The moving rear part of a drone's tailplane, swinging 18° each way at up to 150 km/h. Origin on the hinge line at the aircraft's centre: x aft, y to starboard, z up, in mm.

The fixed tailplane spans 530, is 11.4 thick at the hinge and ends at x −1.8. The trailing edge may lie up to x 55. Hinge leaves, 13 long from the hinge line, 16 wide and 1 thick, sit at y ±70 and ±200.

A 3 mm carbon rod, 440 long, runs along x 22, z −1.5 and takes the bending. A horn slides in from the front: web at y −6.5 to −4.5, back to x 28; a plate under the rod, 18 wider on each side of the web, top at z −3; and a foot on the upper skin, 8 wider on each side, underside at z 3.4.

The air's moment about the hinge is 0.27 N m. We build 6,000 a year.

Mass behind the hinge invites flutter and moves the aircraft's balance aft, so the piece is moulded bead foam and leaves the bending to the carbon rod.

It carries on the tailplane's section to a trailing edge 3 mm thick, 49 mm behind the hinge line. Its flat front face stands 1.8 mm behind that line. At 18° the lower or upper corner swings forward but still clears the tailplane by about 1.8 mm, so no bevel is needed.

The rod lies in a round-ended groove that is open below, so it drops in with glue and needs no core in the mould. Four slits, 1.3 high, run back to x 14.2, which is 12.4 into the foam, and take the hinge leaves with glue on both faces.

The horn has a slot right through the foam for its web, a wide recess below for its plate and a narrower one above for its foot. All are open to the front, so it slides in and spreads its load over both skins.

CAD program (FreeCAD, mm):

```python
"""Elevator, drawn in its place on the aircraft: x from the nose, z from the belly. The brief's origin lies at (1268, 0, 76)."""

import math
import FreeCAD as App
import Part
from FreeCAD import Vector

SPAN, LENGTH = 1700, 1317
GLUE = 0.1
FOAM_EDGE = 3  # blunt trailing edges
HINGE_GAP = 1.8
HINGE_SLIT = (14.2, 18, 1.3)
STIFFENER_D = 3
STIFFENER_AFT = 22
ELEVATOR_STIFFENER = 440
HORN_THICK = 2
HORN_FOOT_HALF = 8
HORN_WEB, HORN_PLATE_HALF = (2, 28), 18  # the web through the foam, and the backing plate under it
ARM_FACE = 2.5
BALL_LONG = 6
BOOM_Z = 76
TAIL_SPAN, TAIL_LE, TAIL_SWEEP, TAIL_THICK, TAIL_ROUND = 530, 1128, 0.16, 0.09, 45
ELEVATOR_X, ELEVATOR_HINGES = 1268, (-200, -70, 70, 200)
ELEVATOR_SERVO = (1166, -10, 80)
ELEVATOR_LINE = Vector(ELEVATOR_X, 0, BOOM_Z)
ELEVATOR_HORN_Y = ELEVATOR_SERVO[1] - ARM_FACE + BALL_LONG


def block(x, y, z):
    """A box between the given ends, measured from the elevator's line."""
    return Part.makeBox(x[1] - x[0], y[1] - y[0], z[1] - z[0], ELEVATOR_LINE + Vector(x[0], y[0], z[0]))


def foil_height(s, chord, camber, thick, side):
    """Height of a NACA four-digit section over its chord line, at the share s of the chord."""
    mean = camber * (s * (0.8 - s) / 0.16 if s < 0.4 else (0.2 + 0.8 * s - s * s) / 0.36)
    half = 5 * thick * (0.2969 * math.sqrt(s) - 0.126 * s - 0.3516 * s ** 2 + 0.2843 * s ** 3 - 0.1036 * s ** 4)
    return chord * mean + side * (chord * half + FOAM_EDGE / 2 * s)


def foil(nose, chord, camber, thick):
    """The outline of an aerofoil."""
    edges, ends = [], []
    for side in (1, -1):
        points = []
        for s in [(k / 12) ** 2 for k in range(13)]:
            points.append(nose + Vector(s * chord, 0, foil_height(s, chord, camber, thick, side)))
        curve = Part.BSplineCurve()
        curve.interpolate(Points=points, Parameters=[float(k) for k in range(13)])
        edges.append(curve.toShape())
        ends.append(points[-1])
    return Part.Wire([edges[0], Part.makeLine(ends[0], ends[1]), edges[1]])


def panel(section, root, knee, tip, draw_back):
    """A straight taper from root to knee, then a rounded tip whose leading edge draws back."""
    turns = [math.radians(10 * k) for k in range(9)]
    rows = [(math.sin(t) / math.sin(turns[-1]), 1 - math.cos(t)) for t in turns]
    tip_rows = [section(knee + (tip - knee) * s, draw_back * back, math.sqrt(1 - 0.97 * s ** 4)) for s, back in rows]
    straight = Part.makeLoft([section(root), section(knee)], True, False, False, 8)
    rounded = Part.makeLoft(tip_rows, True, False, False, 8)
    return straight.fuse(rounded).removeSplitter()


def tail_foil(y, back=0.0, share=1.0):
    nose = TAIL_LE + TAIL_SWEEP * y + back
    return foil(Vector(nose, y, BOOM_Z), LENGTH - nose, 0, TAIL_THICK * share)


def tail_body():
    half = panel(tail_foil, 0, TAIL_SPAN / 2 - TAIL_ROUND, TAIL_SPAN / 2, 36)
    return half.fuse(half.mirror(Vector(0, 0, 0), Vector(0, 1, 0))).removeSplitter()


def hinge_slits(stations):
    """Slits along x: each hinge leaf is buried in one, glued on both faces and keyed by its holes"""
    deep, wide, high = HINGE_SLIT
    return [block((0, deep), (y - wide / 2, y + wide / 2), (-high / 2, high / 2)) for y in stations]


def groove(x, y, z, d):
    """A round-ended channel from below, for a rod or tube along y."""
    r = (d + GLUE) / 2
    start = ELEVATOR_LINE + Vector(x, y[0], z)
    left, right = start - Vector(r, 0, 0), start + Vector(r, 0, 0)
    down = Vector(0, 0, -30)
    arc = Part.Arc(left, start + Vector(0, 0, r), right).toShape()
    sides = Part.makePolygon([right, right + down, left + down, left])
    return Part.Face(Part.Wire([arc, *sides.Edges])).extrude(Vector(0, y[1] - y[0], 0))


ELEVATOR_ROD_Z = -1.5
ELEVATOR_FOOT_Z = 3.4
ELEVATOR_GROOVE = (STIFFENER_AFT, (-ELEVATOR_STIFFENER / 2 - 0.5, ELEVATOR_STIFFENER / 2 + 0.5), ELEVATOR_ROD_Z, STIFFENER_D)


def horn_bed(rod_z):
    """The top of a horn's backing plate, which lies under the stiffener."""
    return rod_z - (STIFFENER_D + GLUE) / 2


def horn_seat(y, half, heights):
    """A slot or recess for a horn, open to the hinge line."""
    return block((0, HORN_WEB[1] + GLUE), (y - half - GLUE, y + HORN_THICK + half + GLUE), heights)


elevator = tail_body().common(block((HINGE_GAP, 100), (-SPAN, SPAN), (-30, 30)))
cuts = [
    *hinge_slits(ELEVATOR_HINGES),
    groove(*ELEVATOR_GROOVE),
    horn_seat(ELEVATOR_HORN_Y, 0, (-30, 30)),
    horn_seat(ELEVATOR_HORN_Y, HORN_PLATE_HALF, (-30, horn_bed(ELEVATOR_ROD_Z))),
    horn_seat(ELEVATOR_HORN_Y, HORN_FOOT_HALF, (ELEVATOR_FOOT_Z, 30)),
]
for tool in cuts:
    elevator = elevator.cut(tool)

result = elevator.removeSplitter()
Part.show(result)
```
